A plastic mist chamber stands above a drip tray on four supports; 2,400 of them a year. Heights are from the steel deck under the tray.

Each support stands on a tray boss, 10 mm across, whose top is at 14 mm, and carries the underside of the chamber's flange at 210 mm. They sit on an 80 mm radius, 90 degrees apart. The chamber's wall reaches out to 71.4 mm.

An M4 screw comes up from below through deck and boss and reaches 7 mm into the support. Another comes down through lid and flange, also by 7 mm. Chamber, lid and liquid together weigh under 3 kg. Peroxide drops may run down the outside. All four must be equally long, or the liquid stands askew over the atomisers.

The supports fill the height from 14 to 210 mm, so each is 196 mm long. Under 3 kg on four of them is less than 8 N apiece; the load doesn't size this part, the threads and end faces do.

I use 10 mm drawn bar of 6061-T6. That matches the tray's boss, leaves 3 mm of metal round an M4 thread and stays 3.6 mm clear of the chamber's wall. Because the bar is used at its drawn diameter, the lathe only faces, chamfers, drills and taps the two ends. Facing also sets the length, which keeps the chamber level.

Both threads are 12 mm deep for 7 mm of screw, so a screw always clamps before it bottoms. The ends are flat with a 0.5 mm chamfer and have no spigot, since the screws locate them well enough. Bare aluminium stands drops of dilute peroxide.

The part in build123d (millimetres):

```python
"""Chamber pillar. z = 0 is its lower end, 14 above the deck; CHAMBER_TOP and the levels named _Z and ON_ are heights from the floor."""

import math
from build123d import *

WALL = 3
PITCH = {3: 0.5, 4: 0.7, 5: 0.8, 6: 1}
GUIDE_D = 12
BASE_PLATE_T = 5
PLATE_T = 4
BASE_PLATE_Z = 67
TOP_PLATE_Z = 210
MID_DECK_Z = 261
LOWER_DECK_Z = 545
ON_BASE, ON_TOP_PLATE, ON_MID = BASE_PLATE_Z + BASE_PLATE_T, TOP_PLATE_Z + PLATE_T, MID_DECK_Z + PLATE_T
PILLAR_L = TOP_PLATE_Z - ON_BASE
BASE_PILLAR_D = 16
SPIGOT_HOLE, SPIGOT_L, LEAD_IN = 8, 3, 0.3  # for the other pillars, which have a spigot at each end; the chamber pillar has none
SLOT_PILLAR_D = 20
CHAMBER_TOP = 478
DRIP_BOSS = 14


def figure(points):
    """A closed outline; a third number rounds that corner."""
    with BuildSketch() as s:
        Polygon(*[p[:2] for p in points], align=None)
        for p in points:
            if len(p) > 2 and p[2] > 0:
                fillet(s.vertices().sort_by_distance((p[0], p[1], 0))[0], p[2])
    return s.sketch


def turned(points):
    with BuildPart() as p:
        revolve(Plane.XZ * figure(points), Axis.Z)
    return p.part


def tapped(d, depth, start, way):
    """A blind thread, with the tap drill's hole and point under it."""
    core, deep = (d - PITCH[d]) / 2, depth + 3 * PITCH[d]
    return facing(start, way) * turned([(0, 0), (d / 2, 0), (d / 2, depth), (core, depth), (core, deep), (0, deep + core * math.tan(math.radians(31)))])


def facing(point, way):
    return Plane(point, z_dir=way).location


UP = (0, 0, 1)
DOWN = (0, 0, -1)
CUT = Mode.SUBTRACT
PILLARS = {  # diameter, length between the plates, thread, its depth, diameter of the spigots
    "base": (BASE_PILLAR_D, PILLAR_L, 6, 17, SPIGOT_HOLE - 0.2),
    "guide": (GUIDE_D, PILLAR_L, 6, 17, SPIGOT_HOLE - 0.04),
    "slot": (SLOT_PILLAR_D, MID_DECK_Z - ON_TOP_PLATE, 6, 17, SPIGOT_HOLE - 0.2),
    "waist": (20, LOWER_DECK_Z - ON_MID, 6, 17, SPIGOT_HOLE - 0.2),
    "chamber": (10, CHAMBER_TOP - WALL - ON_MID - DRIP_BOSS, 4, 12, 0),
}
PILLAR_CHAMFER = 0.5


def pillar(d, length, thread, depth, spigot):
    end = SPIGOT_L if spigot else 0
    with BuildPart() as p:
        Cylinder(d / 2, length, align=(Align.CENTER, Align.CENTER, Align.MIN))
        chamfer(p.edges().filter_by(GeomType.CIRCLE), PILLAR_CHAMFER)
        if spigot:
            with Locations((0, 0, length / 2)):
                Cylinder(spigot / 2, length + 2 * end)
            rims = p.edges().filter_by(GeomType.CIRCLE).sort_by(Axis.Z)
            chamfer([rims[0], rims[-1]], LEAD_IN)
        add([tapped(thread, depth, (0, 0, -end), UP), tapped(thread, depth, (0, 0, length + end), DOWN)], mode=CUT)
    return p.part


result = pillar(*PILLARS['chamber'])
```
